Debris is sucked up a standpipe into a basket. When the pump stops it must not fall back down the pipe. Please design the non-return closure for the pipe's top.

The pipe's rim is the datum. Its bore is 32 mm and its outside 36.8 mm, with a low bead, 0.2 mm high, 3.5 mm below the rim and a shoulder 9.2 mm below it. The basket's wall is 37.8 mm from the pipe's axis at rim height, narrowing to 31 mm at its roof, which is 38.7 mm above the rim.

Flow is at least 0.84 l/s upward, carrying leaves and twigs. It starts and stops several times a second, in chlorinated water. The closure must open on the flow alone and come off by hand for cleaning. 60,000 a year.

One soft piece can be lid, hinge and clamp together, so there is no pin for grit to jam. TPU of Shore A 70 suits all three, injection moulded in two plates and gated behind the hinge.

The lid has radius 17.5 mm and covers the 16 mm bore radius by 1.5 mm all round. At 2.2 mm it stays flat under debris. The hinge strip is 12 mm wide at the collar, 4 mm long and 0.8 mm thick. Opening 65° strains it by 0.4 × 1.13 / 4 = 11%, low for TPU.

The stream at 1.05 m/s pushes with about 0.55 kPa × 804 mm² = 0.44 N. At 16 mm from the hinge that is 7 N mm, against roughly 1 to 2 N mm of hinge stiffness, so it opens.

A collar 7 mm high has a bore 1 mm under the pipe's outside. It stretches 2.8%, grips over the bead and peels off by hand.

The model, in OpenSCAD:

```openscad
// Flap. The flow lifts its lid; when the flow stops, the thin hinge shuts it and the catch stays in. z = 0 is the standpipe's rim.

$fn = 180;

PLATE_WALL = 2.5;
MOUTH_D = 32;
FLAP_R = 17.5;
FLAP_T = 2.2;
FLAP_HINGE_W = 12;
FLAP_HINGE_L = 4;
FLAP_HINGE_T = 0.8;
FLAP_COLLAR_H = 7;
FLAP_COLLAR_T = 2.3;
FLAP_DROP = 2;
FLAP_STRETCH = 0.5;
STANDPIPE_R = MOUTH_D / 2 + PLATE_WALL - 0.1;

bore = STANDPIPE_R - FLAP_STRETCH;
foot = -FLAP_DROP - FLAP_COLLAR_H;
r = bore + FLAP_COLLAR_T;

module hinge() {
    intersection() {
        // the point below -FLAP_DROP roots the hinge in the collar
        rotate_extrude()
            polygon([
                [bore, -FLAP_DROP], [r - 1, -FLAP_DROP - 1], [r, -FLAP_DROP],
                [r - 0.05, FLAP_HINGE_T], [0, FLAP_HINGE_T], [0, 0], [bore - 0.03, 0]
            ]);
        translate([-2 * r, -FLAP_HINGE_W / 2, -5])
            cube([2 * r, FLAP_HINGE_W, 10]);
    }
}

module lid() {
    difference() {
        // only the upper rim is rounded: the other corners lie outside the square
        rotate_extrude()
            intersection() {
                offset(r = 0.6) offset(delta = -0.6)
                    polygon([
                        [-FLAP_T, -FLAP_T], [FLAP_R + 0.05, -FLAP_T],
                        [FLAP_R - 0.05, FLAP_T], [-FLAP_T, FLAP_T]
                    ]);
                square(r);
            }
        translate([FLAP_HINGE_L - bore - r, -r, FLAP_HINGE_T])
            cube([r, 2 * r, FLAP_T]);
    }
}

module collar() {
    rotate_extrude()
        polygon([
            [bore + 0.8, foot], [r + 0.1, foot], [r, -FLAP_DROP],
            [bore, -FLAP_DROP], [bore + 0.07, foot + 1]
        ]);
}

union() {
    lid();
    collar();
    hinge();
}
```
